The back of a notebook computer's lid must protect the display in a bag and tie it to the hinges; 200,000 a year. From the hinge axis (x from the middle, y up the lid, z toward the user, mm), the display is 261 x 199 x 5, centred at y 114, with its back at z −1.1. A 1.5 thick hinge arm lies against each of its sides, and M2 screws pass through bezel, shell and arm into it at y 32 and 172, z 1.4.

The bezel meets the shell at z 2.5 and snaps in with ten claws, each 8 wide, at x ±45, ±80 and ±115 along the top and ±30 and ±85 along the bottom. The latch slides on two M2 shoulder screws at x −9 and 13, y 218.5, seated at z 1.2, and its spring bears at x −30, y 220. The base is 280 wide and reaches 231 ahead of the axis; hinge covers leave x ±102 free at the axis. The harness, three 1.2 mm cables side by side, enters the lid along the axis at x −101, z 1. Each hinge holds 0.38 N m.

Stiffness in little depth decides the material: die-cast aluminium A380 with a 1.5 mm back, painted. PC-ABS would need about 4.6 mm for the same stiffness.

The shell is 278 mm wide and ends 230 mm from the axis. Between the hinge covers its lower edge is rounded about the axis with a 6.5 mm radius behind z 0, and runs straight from there to the seam. The corner at the seam is 7.0 mm from the axis, so the gap to the base narrows by about 0.5 mm as it passes. The back is flat up to y 122, then curves in by 3.3 mm toward the tip. About 1.5 mm stays free behind the display's top edge.

Ribs fill the space between each hinge arm and the bezel's ears, so the side screws clamp a solid stack. Two bosses take the latch's screws, and a rib seats its spring.

The bezel's claws hook under ten ledges. Their slots are undercut against the mould's pull, so they are milled after casting, 0.5 mm deep. Screw holes are drilled, and the latch's are tapped.

The model, in FreeCAD:

```python
"""Lid shell."""

import math

import FreeCAD as App
import Part
from FreeCAD import Vector

SIDES = (1, -1)
PLAY = 0.2
M2 = 2
CATCH_Y = 11
SPRING_L = 12
HINGE_Y = 231
LID_X = 139
LID_L = 230
BAR_X = 101.3
NOTCH_Y = 7
KNUCKLE = 6.5
SEAM = 2.5
BACK_WALL = 1.5
CROWN_Y, TIP_Z = 122, -3.2  # the back curves from here to the tip
PANEL = (261, 199, 5)
PANEL_Z = 3.9
SIDE_SCREW_YS, SIDE_SCREW_Z, EAR_X, EAR_W = (32, 172), PANEL_Z - PANEL[2] / 2, 135, 10
SIDE_SCREWS = [(y, SIDE_SCREW_Z) for y in SIDE_SCREW_YS]
HOOK_Y = HINGE_Y - CATCH_Y
LATCH_END = -18
LATCH_SCREWS = [(x, HOOK_Y - 1.5) for x in (-9, 13)]
LATCH_SEAT = 1.2
LATCH_TAP = 2.8
ARM_X = PANEL[0] / 2
STEEL = 1.5
RIB_X = ARM_X + STEEL + 0.15
ARM_BACK = SIDE_SCREW_Z - 3.5
CLAW_W = 8
CLAW_Z = 0.2
LEDGE = 0.7
CLAW_SLOT = (0.5, 1.5)
CLAWS = [(x, LID_L - BACK_WALL, 1) for x in (-115, -80, -45, 45, 80, 115)] + [(x, BACK_WALL - KNUCKLE, -1) for x in (-85, -30, 30, 85)]  # on the inside of the wall, and the way out


def pad_outline(x, y, size, inset, z):
    if not isinstance(size, tuple):
        return Part.Wire(Part.makeCircle(size / 2 - inset, Vector(x, y, z)))
    dx, dy = size[0] / 2 - inset, size[1] / 2 - inset
    corners = [(-dx, -dy), (dx, -dy), (dx, dy), (-dx, dy), (-dx, -dy)]
    return Part.makePolygon([Vector(x + cx, y + cy, z) for cx, cy in corners])


def pads(spots, size, z0, z1, draft=0):
    """A pattern of rectangles, or of circles if size is a diameter, extruded from z0 to z1."""
    shrink = abs(z1 - z0) * math.tan(math.radians(draft))
    solids = []
    for x, y in spots:
        base = pad_outline(x, y, size, 0, z0)
        if draft:
            solids.append(Part.makeLoft([base, pad_outline(x, y, size, shrink, z1)], True, True))
        else:
            solids.append(Part.Face(base).extrude(Vector(0, 0, z1 - z0)))
    return solids


TAP_DRILL = 1.6


def plan_outline(inset, z):
    x, bar, top, low, notch = LID_X - inset, BAR_X - inset, LID_L - inset, inset - KNUCKLE, NOTCH_Y + inset
    r = 3 - inset
    up = Vector(0, 0, 1)
    right = [(-bar, low), (bar, low), (bar, notch), (x, notch), (x, top - r)]
    left = [(-x, top - r), (-x, notch), (-bar, notch), (-bar, low)]
    return Part.Wire([
        Part.makePolygon([Vector(px, py, z) for px, py in right]),
        Part.makeCircle(r, Vector(x - r, top - r, z), up, 0, 90),
        Part.makeLine(Vector(x - r, top, z), Vector(r - x, top, z)),
        Part.makeCircle(r, Vector(r - x, top - r, z), up, 90, 180),
        Part.makePolygon([Vector(px, py, z) for px, py in left]),
    ])


def lid_plan(inset, z0, z1):
    shrink = abs(z1 - z0) * math.tan(math.radians(2))
    return Part.makeLoft([plan_outline(inset, z0), plan_outline(inset + shrink, z1)], True, True)


def lid_back(inset):
    """The crowned back, which rolls round the hinge axis."""
    back, roll = inset - KNUCKLE, inset - KNUCKLE - 0.2
    end, tip = LID_L + 1, TIP_Z + inset

    def point(y, z):
        return Vector(-LID_X - 1, y, z)

    # the crown is tangent to the flat of the back
    half_angle = math.atan2(tip - back, end - CROWN_Y)
    radius = (end - CROWN_Y) / math.sin(2 * half_angle)
    crown_mid = point(CROWN_Y + radius * math.sin(half_angle), back + radius * (1 - math.cos(half_angle)))
    roll_z = back - roll
    roll_mid = point(roll * math.sqrt(0.5), roll_z + roll * math.sqrt(0.5))
    profile = Part.Wire([
        Part.makeLine(point(0, back), point(CROWN_Y, back)),
        Part.Arc(point(CROWN_Y, back), crown_mid, point(end, tip)).toShape(),
        Part.makePolygon([point(end, tip), point(end, SEAM), point(roll, SEAM), point(roll, roll_z)]),
        Part.Arc(point(roll, roll_z), roll_mid, point(0, back)).toShape(),
    ])
    body = Part.Face(profile).extrude(Vector(2 * (LID_X + 1), 0, 0)).common(lid_plan(inset, SEAM, -8))
    edges = [
        e
        for e in body.Edges
        if e.CenterOfMass.z < -1
        and e.CenterOfMass.y > NOTCH_Y + 5
        and abs(e.CenterOfMass.y - CROWN_Y) > 1
    ]
    return body.makeFillet(2.2 - inset, edges)


def arm_slots(z0, z1):
    return pads([(s * (ARM_X + STEEL / 2), NOTCH_Y) for s in SIDES], (STEEL + 0.6, 5), z0, z1)


outer = lid_back(0)
ears = [(s * (RIB_X + EAR_X) / 2, y) for s in SIDES for y in SIDE_SCREW_YS]
spring_stop = [(LATCH_END - SPRING_L - 1, HOOK_Y)]

# the claw ribs widen by their draft towards the back
claw_draft = 2 * (SEAM + 8) * math.tan(math.radians(1))
ribs = (
    pads(ears, (EAR_X - RIB_X + 0.2, 8), -8, SEAM, draft=0.6)
    + pads(LATCH_SCREWS, 5.6, -8, LATCH_SEAT, draft=1.5)
    + pads(spring_stop, (2.2, 6), -8, SEAM, draft=0.6)
    + pads([(x, y) for x, y, out in CLAWS], (CLAW_W + claw_draft, 2 * LEDGE + claw_draft), -8, SEAM, draft=1)
)

# the ribs are left standing in the hollow
hollow = lid_back(BACK_WALL).cut(ribs)
shell = outer.cut(hollow)
shell = shell.fuse(
    pads(ears, (EAR_X - RIB_X, 7.8), SEAM, 4.6)
    + pads(spring_stop, (2, 5.8), SEAM, 5)
)
shell = shell.cut(pads([(s * (LID_X - 1), y) for s in SIDES for y in SIDE_SCREW_YS], (4, EAR_W + 0.5), SEAM, -2.2, draft=1))
shell = shell.cut(pads([(x, y - out * LEDGE) for x, y, out in CLAWS], (CLAW_W + 0.5, 2 * CLAW_SLOT[0]), CLAW_Z, CLAW_Z - CLAW_SLOT[1]))
shell = shell.cut([
    Part.makeCylinder(2.4 / 2, 2 * (EAR_X + 1), Vector(-EAR_X - 1, y, z), Vector(1, 0, 0))
    for y, z in SIDE_SCREWS
])
shell = shell.cut(pads(LATCH_SCREWS, M2, LATCH_SEAT - LATCH_TAP, LATCH_SEAT))
shell = shell.cut(pads(LATCH_SCREWS, TAP_DRILL, LATCH_SEAT - LATCH_TAP - 0.7, LATCH_SEAT))
shell = shell.cut(arm_slots(SEAM, ARM_BACK - PLAY))
shell = shell.cut(pads([(-BAR_X, 0)], (5, 5), SEAM, -0.4))  # for the harness

result = shell.removeSplitter()
Part.show(result)
```
